Outer link of a SCARA arm, 1,500 a year, indoors. Origin: elbow axis at the reducer's seat; X to the tool, Z up; mm.

- Reducer, from below: body 74, twelve M3 on 84.
- Its motor, z 22.5: flange 89.5, eight M3 on 83.
- Spline bearing, from below, x 225, z −17: spigot 56, six M4 on 64.
- Nut bracket, z 42, y ±39: M4 at x 177.5/195.5, 4 mm pins at 186.5.
- Lift motor, z 42, y ±39: M4 at x 110.5/140.5.
- Roll motor, z 28, y ±33.5: M4 at x 56.3/70.3.
- Hood from z 38: 100 wide, 120 at the elbow; M3 at z 50, radius 57.1, ±135°.
- Nose cover: M3 at z −7, radius 42 round the tool, ±140°.
- Belt gauge from −Y: (x 145, z 14), (140, 25).
- Inner arm's roof: z −19. Its stop block, 74 out, hits at ±147° with 20 kN.

This link ties two bearings, three motors and a stop together and should be light, as the shoulder swings it. A gravity die casting in A356 gives one stiff piece; 1,500 a year keeps a die busy.

It is a tub, open at the top, so the die's core draws out and no sand core is needed. Inside, the walls have 2° of draft, and the floor is 5 mm thick. Ledges along the side walls carry the motors at z 28 and 42, and leave the middle free for the belts. Bosses at the elbow and nose hold the reducer and bearing. Machined faces get 1.5 mm of stock. A lip above z 38 locates the hood.

Under the floor a wedge-shaped lug, 17 high on a pad of 1.5, meets the stop block and clears the inner arm by 1.5 mm. Its root is about 36 mm long and 27 wide on average. The blow lands some 9 mm from it and bends it with 20,000 × 9 / (36 × 27² / 6) = 41 MPa, which the casting bears. Two M5 holes in the side let the tension gauge in.

The part in CadQuery (millimetres):

```python
"""Outer frame."""

import math
import cadquery as cq

OUTER_L = 225
ELBOW_RANGE = 145
OVERTRAVEL = 2  # degrees or mm from the end of a range to its buffer
PITCH = {3: 0.5, 4: 0.7, 5: 0.8, 10: 1.5}
DEPTH = dict(flange=9, housing=7, ledge=10, cover=7, ledge_dowel=8)  # of blind holes
BORE_EDGE, PIN_EDGE = 1, 0.3  # lead-in chamfers
PIN_SEAT = (1.8, 1.1)
PRESS = 0.02  # comes off the hole that keeps a dowel
DRAFT, SHUT_OFF = 2, 5  # degrees; the second where the halves of a mould shut on each other
CAST_R = 3
STOCK = 1.5  # on cast faces that are machined
ELBOW_GEAR = dict(flange=95, pcd=84, screw=3, body=74, depth=25.5, out_z=19)
GEAR_SCREWS = 12
MOTOR_PILOT_H = 3
HOUSING_FLANGE = 89.5
HOUSING_PCD = 83
HOUSING_SCREWS = 8
FRAME_BOTTOM, SEAM, LIP_TOP, FRAME_FLOOR = 1, 38, 41, 6
HALF, BULGE_R, BULGE_TAPER, BULGE_L = 50, 60, 7, 130
FRAME_SIDE = [(46.5, FRAME_BOTTOM), (48.8, 19), (HALF, SEAM)]
FRAME_BULGE = [(53, FRAME_BOTTOM), (57.8, 19), (BULGE_R, SEAM)]
COVER_WALL, COVER_PLAY, LIP_T = 2.5, 0.4, 3.6
ELBOW_BOSS_R, ELBOW_BOSS_TOP = 47, ELBOW_GEAR["depth"] - MOTOR_PILOT_H
NOSE_BOSS_R, NOSE_BOSS_Z, NOSE_BOSS_DRAFT = 42, -17, 7
ROLL_LEDGE_Z, ROLL_LEDGE_X, ROLL_LEDGE_HALF, ROLL_LEDGE_IN, ROLL_LEDGE_R = 28, (46, 104), 40, 28.5, 4
LEDGE_Z, LEDGE_END, LEDGE_IN, LEDGE_OUT = 42, 201, 34, 45.5
EAR_ANGLES, EAR_W, EAR_T, EAR_TOP, HOOD_SCREW_Z = (135, 225), 12, 8, 56, 50
GATE_POCKET = (11, 0.8)  # in the frame's seam at the rear, wide and deep: it takes the stub of the hood's gate
PAD_PLAY = 0.1
GAUGE_PORTS, GAUGE_DEPTH = [(145, 14), (140, 25)], 20  # plugged ports for the tension gauge, one for each belt
LUG_PAD = dict(size=(56, 72), x=79, t=1.5)  # thickens the outer frame's floor round its lug
ELBOW_STOP = dict(reach=ELBOW_RANGE, gap=ELBOW_GEAR["out_z"] + FRAME_BOTTOM - LUG_PAD["t"], r=74, length=38, t=16)
WEDGE_H, WEDGE_R = 17, 2.5
NOSE_SCREW_Z = -7
NOSE_SCREW_ANGLES = (140, 220)
NUT_PILOT = 56
NUT_PCD = 64
NUT_SCREWS = 6
BELT_PITCH = 5
ROLL_BELT = dict(teeth=92, nut=36, motor=24)  # with the gearbox a whole ratio, so that every turn of the shaft has the same zero
LIFT_BELT = dict(teeth=68, nut=35, motor=20)
LIFT_PLATE = dict(slots=(-14, 16), slot_y=39)
ROLL_PLATE = dict(slots=(-14, 0), slot_y=33.5)
BRACKET_SCREWS = [(x, y) for x in (-47.5, -29.5) for y in (-39, 39)]
BRACKET_DOWELS = [(-38.5, -39), (-38.5, 39)]
BRACKET_DOWEL = 4


def polar(r, angle):
    return r * math.cos(math.radians(angle)), r * math.sin(math.radians(angle))


def lean(height, angle=DRAFT):
    return height * math.tan(math.radians(angle))


def on_top(z):
    return cq.Workplane("XY", origin=(0, 0, z))


def from_below(x, z):
    """A workplane that looks down."""
    return cq.Workplane(cq.Plane((x, 0, z), (1, 0, 0), (0, 0, -1)))


def radial(r, z, angle, x=0):
    """A place on a round wall, with +Z pointing outward."""
    dx, dy = polar(r, angle)
    return cq.Workplane(cq.Plane((x + dx, dy, z), (0, 0, 1), (*polar(1, angle), 0)))


def pitch_r(teeth):
    return teeth * BELT_PITCH / (2 * math.pi)


def centres(belt):
    """The distance between the pulleys that a belt's length gives."""
    nut, motor = pitch_r(belt["nut"]), pitch_r(belt["motor"])
    b = belt["teeth"] * BELT_PITCH - math.pi * (nut + motor)
    return round((b + math.sqrt(b * b - 8 * (nut - motor) ** 2)) / 4, 1)


def slots_of(plate):
    return [(x, side * plate["slot_y"]) for x in plate["slots"] for side in (-1, 1)]


def shifted(points, dx, dy=0):
    return [(x + dx, y + dy) for x, y in points]


LIFT_X, ROLL_X = OUTER_L - centres(LIFT_BELT), OUTER_L - centres(ROLL_BELT)


def tapped(m, depth):
    """A blind thread, as the diameters and depths of a cboreHole."""
    return m - PITCH[m], m, depth, depth + 3 * PITCH[m]


def seat(d, depth, edge):
    """A bore with a lead-in, as the sizes of a cskHole."""
    return d, d + 2 * edge, 90, depth


def cone(r0, z0, r1, z1, x=0):
    return cq.Workplane(obj=cq.Solid.makeCone(r0, r1, z1 - z0, cq.Vector(x, 0, z0)))


def rounded(width, height, radius):
    return cq.Sketch().rect(width, height).vertices().fillet(radius)


def half_section(side, radius):
    """The face between the Z axis and an arc through three points (r, z), on the +Y side, rounded at its foot."""
    outline = (
        cq.Workplane("YZ")
        .moveTo(*side[0])
        .threePointArc(side[1], side[2])
        .lineTo(0, side[2][1])
        .lineTo(0, side[0][1])
        .close()
    )
    face = cq.Face.makeFromWires(outline.val())
    foot = cq.Workplane(obj=face).vertices(cq.selectors.NearestToPointSelector((0, *side[0]))).val()
    return face.fillet2D(radius, [foot])


def barrel(section, length):
    """A half section swept round a slot that starts at the Z axis."""
    end = cq.Workplane("YZ", obj=section).revolve(180, (0, 0), (0, 1))
    half = end.union(cq.Workplane("YZ", obj=section).extrude(length))
    return half.union(half.rotate((length / 2, 0, 0), (length / 2, 0, 1), 180))


def teardrop(section):
    """A half section swept round the elbow, and on along two flanks that run into the arm's sides."""
    turn = (0, 0, 0), (0, 0, 1), -BULGE_TAPER
    flank = cq.Workplane("YZ", obj=section).extrude(BULGE_L).rotate(*turn)
    return (
        cq.Workplane("YZ", obj=section)
        .revolve(180 + 2 * BULGE_TAPER, (0, 0), (0, 1))
        .rotate(*turn)
        .union(flank)
        .union(flank.mirror("XZ"))
    )


def side_r(side, z):
    """The radius of an arc through three points (r, z) at a height."""
    arc = cq.Edge.makeThreePointArc(*[cq.Vector(*point) for point in side])
    centre = arc.arcCenter()
    return centre.x + math.sqrt(arc.radius() ** 2 - (z - centre.y) ** 2)


def slot(d, length, z):
    return cq.Workplane("XY", origin=(length / 2, 0, z)).slot2D(length + d, d)


def stop_angle(stop):
    """From the middle of a lug or abutment to the middle plane of a buffer that lies between the two."""
    return (180 - stop["reach"] - OVERTRAVEL) / 2


def wedge_plan(stop, draft):
    """The root of a lug or abutment that lies toward +X from its joint's axis."""
    angle = stop_angle(stop)
    back = stop["t"] / 2 - lean(stop["gap"] / 2, draft)
    ends = (stop["r"] - stop["length"] / 2, stop["r"] + stop["length"] / 2)
    flank = shifted([polar(r, angle) for r in ends], *polar(back, angle - 90))
    points = [(x, -y) for x, y in flank] + flank[::-1]
    plan = cq.Face.makeFromWires(cq.Wire.makePolygon([cq.Vector(x, y, 0) for x, y in points], close=True))
    return plan.fillet2D(WEDGE_R, plan.Vertices())


def stop_wedge(stop, draft):
    """A lug or abutment on z = 0, with the fillet at its root and a skirt that sinks into the casting."""
    plan = wedge_plan(stop, draft)
    skirt = cq.Workplane(obj=plan.outerWire()).toPending().offset2D(CAST_R + 0.5).extrude(-1)
    wedge = cq.Workplane(obj=plan).extrude(WEDGE_H, taper=draft).union(skirt)
    shoulder = wedge.faces("|Z").faces("<Z[1]").val()
    root = [edge for wire in shoulder.innerWires() for edge in wire.Edges()]
    return wedge.newObject(root).fillet(CAST_R)


HOUSING_SPOT = HOUSING_FLANGE + 1.5
LIP_HALF, LIP_R = HALF - COVER_WALL - COVER_PLAY, BULGE_R - COVER_WALL - COVER_PLAY


def frame_outside():
    nose_r = NOSE_BOSS_R - lean(FRAME_BOTTOM - NOSE_BOSS_Z + STOCK, NOSE_BOSS_DRAFT)
    pad = (
        from_below(LUG_PAD["x"], FRAME_BOTTOM)
        .placeSketch(rounded(*LUG_PAD["size"], 2 * CAST_R))
        .extrude(LUG_PAD["t"], taper=15)
    )
    lug = (
        stop_wedge(ELBOW_STOP, DRAFT)
        .rotate((0, 0, 0), (1, 0, 0), 180)
        .translate((0, 0, FRAME_BOTTOM - LUG_PAD["t"]))
    )
    return (
        barrel(half_section(FRAME_SIDE, 1.5), OUTER_L)
        .union(teardrop(half_section(FRAME_BULGE, 1.5)))
        .union(cone(ELBOW_GEAR["flange"] / 2 + 0.5, -STOCK, ELBOW_GEAR["flange"] / 2 + 1, FRAME_BOTTOM))
        .union(cone(nose_r, NOSE_BOSS_Z - STOCK, NOSE_BOSS_R, FRAME_BOTTOM, OUTER_L))
        .union(pad)
        .union(lug)
    )


def ledge_plan(z, x0, x1, y0, y1):
    """The outline of a ledge along the +Y side wall; its inner edge runs from y0 to y1."""
    points = [(x0, LEDGE_OUT), (x0, y0), (x1, y1), (x1, LEDGE_OUT)]
    plan = cq.Face.makeFromWires(cq.Wire.makePolygon([cq.Vector(x, y, z) for x, y in points], close=True))
    return plan.fillet2D(3, [v for v in plan.Vertices() if v.Y < LEDGE_OUT - 1]).outerWire()


def ledges(top, x0, x1, y0, y1):
    """A pair of ledges along the side walls."""
    grow = lean(top + STOCK - FRAME_FLOOR + 1)
    low = ledge_plan(FRAME_FLOOR - 1, x0 - grow, x1 + grow, y0 - grow, y1 - grow)
    high = ledge_plan(top + STOCK, x0, x1, y0, y1)
    ledge = cq.Workplane(obj=cq.Solid.makeLoft([low, high], True))
    return ledge.union(ledge.mirror("XZ"))


LOW_LEDGE = (ROLL_LEDGE_Z, ELBOW_BOSS_R - 12, ROLL_LEDGE_X[1] + 6, ROLL_LEDGE_IN, ROLL_LEDGE_IN)
HIGH_LEDGE = (LEDGE_Z, ROLL_LEDGE_X[1] - STOCK, LEDGE_END, ROLL_LEDGE_IN + 0.6, LEDGE_IN)


def frame_tub():
    """The room in the frame, as the die's core forms it round the elbow's boss and the ledges."""
    deck = ELBOW_BOSS_TOP + STOCK
    return (
        slot(2 * (LIP_HALF - LIP_T - lean(LIP_TOP - FRAME_FLOOR)), OUTER_L, FRAME_FLOOR)
        .extrude(LIP_TOP - FRAME_FLOOR, taper=-DRAFT)
        .cut(cone(ELBOW_BOSS_R + 1, FRAME_FLOOR - 1, ELBOW_BOSS_R, deck))
        .cut(cq.Workplane("XY").box(2 * LOW_LEDGE[1] + 4, 2 * BULGE_R, deck, centered=(True, True, False)))
        .union(cone(LIP_R - LIP_T - 1.5, deck, LIP_R - LIP_T, LIP_TOP))
        .cut(ledges(*LOW_LEDGE))
        .cut(ledges(*HIGH_LEDGE))
        .faces("<Z")
        .edges()
        .fillet(2)
    )


def ear(angle):
    foot = rounded(EAR_T + 2, EAR_W + 2, 2.5).moved(cq.Location(cq.Vector(-0.7, 0, 0)))
    top = rounded(EAR_T, EAR_W, 2.5).moved(cq.Location(cq.Vector(0, 0, EAR_TOP - ELBOW_BOSS_TOP)))
    return (
        cq.Workplane("XY", origin=(LIP_R - 0.3 - EAR_T / 2, 0, ELBOW_BOSS_TOP))
        .placeSketch(foot, top)
        .loft(ruled=True)
        .rotate((0, 0, 0), (0, 0, 1), angle)
    )


def frame_casting():
    gate = (
        from_below(-LIP_R - PAD_PLAY - GATE_POCKET[0] / 2, SEAM)
        .placeSketch(rounded(GATE_POCKET[0], GATE_POCKET[0], 1))
        .extrude(GATE_POCKET[1], taper=SHUT_OFF)
    )
    lip = (
        cq.Workplane("YZ")
        .polyline([(0, SEAM), (LIP_R, SEAM), (LIP_R - lean(LIP_TOP - SEAM, 3), LIP_TOP), (0, LIP_TOP)])
        .close()
    )
    casting = (
        frame_outside()
        .cut(gate)
        .union(slot(2 * LIP_HALF, OUTER_L, SEAM).extrude(LIP_TOP - SEAM, taper=3))
        .union(teardrop(cq.Face.makeFromWires(lip.val())))
        .cut(frame_tub())
        .union(ledges(*HIGH_LEDGE))
    )
    for angle in EAR_ANGLES:  # carry the hood's rear screws
        casting = casting.union(ear(angle))
    return (
        casting
        .cut(cone(ELBOW_GEAR["body"] / 2 - 2.5, -STOCK, ELBOW_GEAR["body"] / 2 - 1.5, ELBOW_BOSS_TOP + STOCK))
        .cut(cone(NUT_PILOT / 2 - 2.5, NOSE_BOSS_Z - STOCK, NUT_PILOT / 2 - 1.5, FRAME_FLOOR, OUTER_L))
    )


FRAME_THREADS = {
    "lift": shifted(slots_of(LIFT_PLATE), LIFT_X),
    "roll": shifted(slots_of(ROLL_PLATE), ROLL_X),
    "bracket": shifted(BRACKET_SCREWS, OUTER_L),
    "dowels": shifted(BRACKET_DOWELS, OUTER_L),
}

# the elbow's end
frame = (
    frame_casting()
    .cut(cq.Workplane("XY").circle(ELBOW_GEAR["flange"] / 2 + 3).extrude(-STOCK))
    .copyWorkplane(from_below(0, 0))
    .cskHole(*seat(ELBOW_GEAR["body"], ELBOW_BOSS_TOP, BORE_EDGE))
    .copyWorkplane(from_below(0, 0))
    .polarArray(ELBOW_GEAR["pcd"] / 2, 0, 360, GEAR_SCREWS)
    .cboreHole(*tapped(ELBOW_GEAR["screw"], DEPTH["flange"]))
    .cut(on_top(ELBOW_BOSS_TOP).circle(HOUSING_SPOT / 2).extrude(LEDGE_Z - ELBOW_BOSS_TOP))
    .copyWorkplane(on_top(ELBOW_BOSS_TOP))
    .polarArray(HOUSING_PCD / 2, 22.5, 360, HOUSING_SCREWS)
    .cboreHole(*tapped(3, DEPTH["housing"]))
)

# the nose
frame = (
    frame
    .cut(cq.Workplane("XY", origin=(OUTER_L, 0, NOSE_BOSS_Z)).circle(NOSE_BOSS_R + 2).extrude(-STOCK))
    .copyWorkplane(from_below(OUTER_L, NOSE_BOSS_Z))
    .cskHole(*seat(NUT_PILOT, FRAME_FLOOR - NOSE_BOSS_Z, BORE_EDGE))
    .copyWorkplane(from_below(OUTER_L, NOSE_BOSS_Z))
    .polarArray(NUT_PCD / 2, 0, 360, NUT_SCREWS)
    .cboreHole(*tapped(4, DEPTH["flange"]))
)

# the ledges
roll_pocket = (
    cq.Workplane("XY", origin=(sum(ROLL_LEDGE_X) / 2, 0, ROLL_LEDGE_Z))
    .placeSketch(rounded(ROLL_LEDGE_X[1] - ROLL_LEDGE_X[0], 2 * ROLL_LEDGE_HALF, ROLL_LEDGE_R))
    .extrude(20)
)
ledge_stock = cq.Workplane("XY", origin=(ROLL_LEDGE_X[0], 0, LEDGE_Z)).box(OUTER_L, 2 * HALF, STOCK, centered=(False, True, False))
frame = (
    frame
    .cut(roll_pocket)
    .cut(ledge_stock)
    .copyWorkplane(on_top(ROLL_LEDGE_Z))
    .pushPoints(FRAME_THREADS["roll"])
    .cboreHole(*tapped(4, DEPTH["ledge"]))
    .copyWorkplane(on_top(LEDGE_Z))
    .pushPoints(FRAME_THREADS["lift"] + FRAME_THREADS["bracket"])
    .cboreHole(*tapped(4, DEPTH["ledge"]))
    .copyWorkplane(on_top(LEDGE_Z))
    .pushPoints(FRAME_THREADS["dowels"])
    .cskHole(*seat(BRACKET_DOWEL - PRESS, DEPTH["ledge_dowel"], PIN_EDGE))
    .copyWorkplane(on_top(LEDGE_Z))
    .pushPoints(FRAME_THREADS["dowels"][1:])
    .hole(BRACKET_DOWEL + PIN_SEAT[0], PIN_SEAT[1])
)

# the holes in the walls
for angle in EAR_ANGLES:
    frame = frame.copyWorkplane(radial(LIP_R, HOOD_SCREW_Z, angle)).hole(3, EAR_T + 2)
for angle in NOSE_SCREW_ANGLES:
    frame = frame.copyWorkplane(radial(NOSE_BOSS_R, NOSE_SCREW_Z, angle, OUTER_L)).cboreHole(*tapped(3, DEPTH["cover"]))
for x, z in GAUGE_PORTS:
    port = cq.Workplane("XZ", origin=(x, -side_r(FRAME_SIDE, z) - 1, z))
    frame = frame.copyWorkplane(port).hole(5, GAUGE_DEPTH + 1)

result = frame
```
